A small check valve sits in the hexagonal brass head of a damper's jet, and this piece closes it. Measured down from the head's end face, the chamber is 6.5 mm in bore, a 5 mm ball rests with its top at 6.95 mm, and it may lift by 1.2 mm. A light spring, 3.6 mm inside and 4.2 mm outside, stands on the ball and needs its upper seat at 3.5 mm. The head is 11 mm across flats, and there is 2.6 mm of free room above it. Oil pushes outward with up to 3 MPa, and the piece must never come loose in the damper. Quantity: 1,200 a year.

The piece has three jobs: stop the ball, seat the spring and stay in. A 3 mm stem runs down inside the spring and ends 5.75 mm below the head's face, which gives the ball its 1.2 mm. The shoulder round the stem is the spring's seat.

For holding I choose a press fit over a thread, which could work loose. The body is 0.03 mm larger than the bore over 3 mm of length, behind a short lead-in. In brass on brass that should hold about 900 N, while the oil pushes with 3 × 33 = 99 N.

A 9 mm flange, 1 mm thick, stops the pressing at the right depth. Everything is turned from brass bar in one chucking.

CAD program (FreeCAD, mm):

```python
"""Jet plug, in its place in the jet: z = 0 is the underside of the jet's head, z = 12 its end face, and z points out of the chamber."""

from math import radians, sqrt, tan
import FreeCAD as App
import Part
from FreeCAD import Vector

JET_HEAD = 12
JET_PASSAGE = 4
JET_BALL, JET_LIFT, CHAMBER_D, CHAMBER_Z, JET_PLUG_Z = 5, 1.2, 6.5, 1.5, 8.5
JET_BALL_Z = CHAMBER_Z - (CHAMBER_D - JET_PASSAGE) / 2 / tan(radians(70)) + sqrt(JET_BALL**2 - JET_PASSAGE**2) / 2
JET_PLUG = [(3, JET_BALL_Z + JET_BALL / 2 + JET_LIFT), (3, JET_PLUG_Z), (CHAMBER_D - 0.3, JET_PLUG_Z),
            (CHAMBER_D + 0.03, JET_PLUG_Z + 0.5), (CHAMBER_D + 0.03, JET_HEAD), (9, JET_HEAD), (9, JET_HEAD + 1)]


def turned(outline):
    """Revolves an outline about z."""
    points = [(0, outline[0][1]), *outline, (0, outline[-1][1]), (0, outline[0][1])]
    profile = Part.makePolygon([Vector(d / 2, 0, z) for d, z in points])
    return Part.Face(profile).revolve(Vector(0, 0, 0), Vector(0, 0, 1), 360)


result = turned(JET_PLUG)
Part.show(result)
```
